The part sits on a servo motor's shaft and drives the large gear that turns a robot's waist.

- Motor: shaft 19 mm, 35 long, pointing down, with a 6 mm key. Distances below count from the motor's face.
- Large gear: 96 teeth, module 1.5, 20° pressure angle, 12 mm wide, lying 25 to 37 mm below the face, its axis 91.5 mm from the motor's.
- Motor and part are lowered together through a 48 mm well.
- The motor's pilot takes the first 3 mm below the face.
- Peak torque 7.1 N m, speed up to 3,400 rpm, reversing all day for years, in grease.
- Play at the teeth shows at the welding torch, so it must be small.
- It must not creep along the shaft.
- 1,200 a year.

Centre distance and mating gear settle the tooth count: 2 × 91.5 / 1.5 − 96 = 26. The tips then measure 42 mm and pass the 48 mm well with 3 mm all round.

Peak tooth force is 7.1 N m / 19.5 mm = 364 N, light for module 1.5. Wear decides the material: 16MnCr5, hobbed and case hardened, with the bore ground afterwards so that the teeth run true. Each tooth is thinned by only 0.06 mm for backlash.

The toothed part is 14 mm wide, 2 more than the gear, so the contact stays full even if the pinion sits up to 2 mm low. A 32 mm hub brings the length to 30 mm and holds an M5 set screw, a quarter turn from the keyway, which stops creep. Between keyway and tooth roots 5.1 mm of steel remain.

CAD program (FreeCAD, mm):

```python
"""Waist pinion. z counts up toward the motor from the toothed end, which lies 37 mm below the motor's face."""

import math
import FreeCAD as App
import Part
from FreeCAD import Vector

LEAD_IN = 0.5
SHAFT, KEY = 19, 6
MODULE = 1.5
PINION_TEETH = 26
BACKLASH = 0.06
GEAR_W = 12


def polar(radius, angle):
    return Vector(radius * math.cos(math.radians(angle)), radius * math.sin(math.radians(angle)), 0)


def turned(*profile):
    """A solid of revolution about z from corners (radius, z)."""
    points = [Vector(r, 0, z) for r, z in profile]
    face = Part.Face(Part.makePolygon(points + points[:1]))
    return face.revolve(Vector(0, 0, 0), Vector(0, 0, 1), 360)


PINION_L = 30
PINION_HUB = 32
PINION_SET_Z = 22


def gear_outline(teeth):
    """Involute teeth of 20 degrees, one of them on +x."""
    pitch, angle = MODULE * teeth / 2, math.radians(20)
    base, root, tip = pitch * math.cos(angle), pitch - 1.25 * MODULE, pitch + MODULE + 0.2

    def half(r):
        roll = math.acos(min(base / r, 1))
        return math.degrees((math.pi * MODULE / 2 - BACKLASH) / (2 * pitch) + math.tan(angle) - angle - math.tan(roll) + roll)

    foot = max(base, root)
    edges = []
    for k in range(teeth):
        middle = 360 * k / teeth
        if foot > root:
            edges.append(Part.makeLine(polar(root, middle - half(foot)), polar(foot, middle - half(foot))))
        edges.append(Part.Arc(*[polar(r, middle - half(r)) for r in (foot, pitch, tip)]).toShape())
        edges.append(Part.makeLine(polar(tip, middle - half(tip)), polar(tip, middle + half(tip))))
        edges.append(Part.Arc(*[polar(r, middle + half(r)) for r in (tip, pitch, foot)]).toShape())
        if foot > root:
            edges.append(Part.makeLine(polar(foot, middle + half(foot)), polar(root, middle + half(foot))))
        edges.append(Part.makeLine(polar(root, middle + half(foot)), polar(root, middle + 360 / teeth - half(foot))))
    return Part.Face(Part.Wire(edges))


def make_waist_pinion():
    tip, hub, bore = MODULE * (PINION_TEETH + 2) / 2, PINION_HUB / 2, SHAFT / 2
    shoulder = GEAR_W + 2

    # the seam of the blank lies in a gap between two teeth
    part = turned((0, 0), (tip - LEAD_IN, 0), (tip, LEAD_IN), (tip, shoulder - LEAD_IN), (tip - LEAD_IN, shoulder),
                  (hub, shoulder), (hub, PINION_L - LEAD_IN), (hub - LEAD_IN, PINION_L), (0, PINION_L))
    part = part.rotated(Vector(0, 0, 0), Vector(0, 0, 1), -90)

    gear = gear_outline(PINION_TEETH).extrude(Vector(0, 0, shoulder))
    part = part.cut(Part.makeCylinder(30, shoulder).cut(gear))

    part = part.cut(turned((0, 0), (bore + LEAD_IN, 0), (bore, LEAD_IN), (bore, PINION_L - LEAD_IN),
                           (bore + LEAD_IN, PINION_L), (0, PINION_L)))
    part = part.cut(keyway())

    # set screw thread
    size, depth = 5, 7.5
    return part.cut(Part.makeCylinder(size / 2, depth + 0.01, Vector(0, hub - depth, PINION_SET_Z), Vector(0, 1, 0)))


def keyway():
    return Part.makeBox(SHAFT / 2 + 2.8, KEY, PINION_L, Vector(0, -KEY / 2, 0))  # DIN 6885


result = make_waist_pinion()
Part.show(result)
```
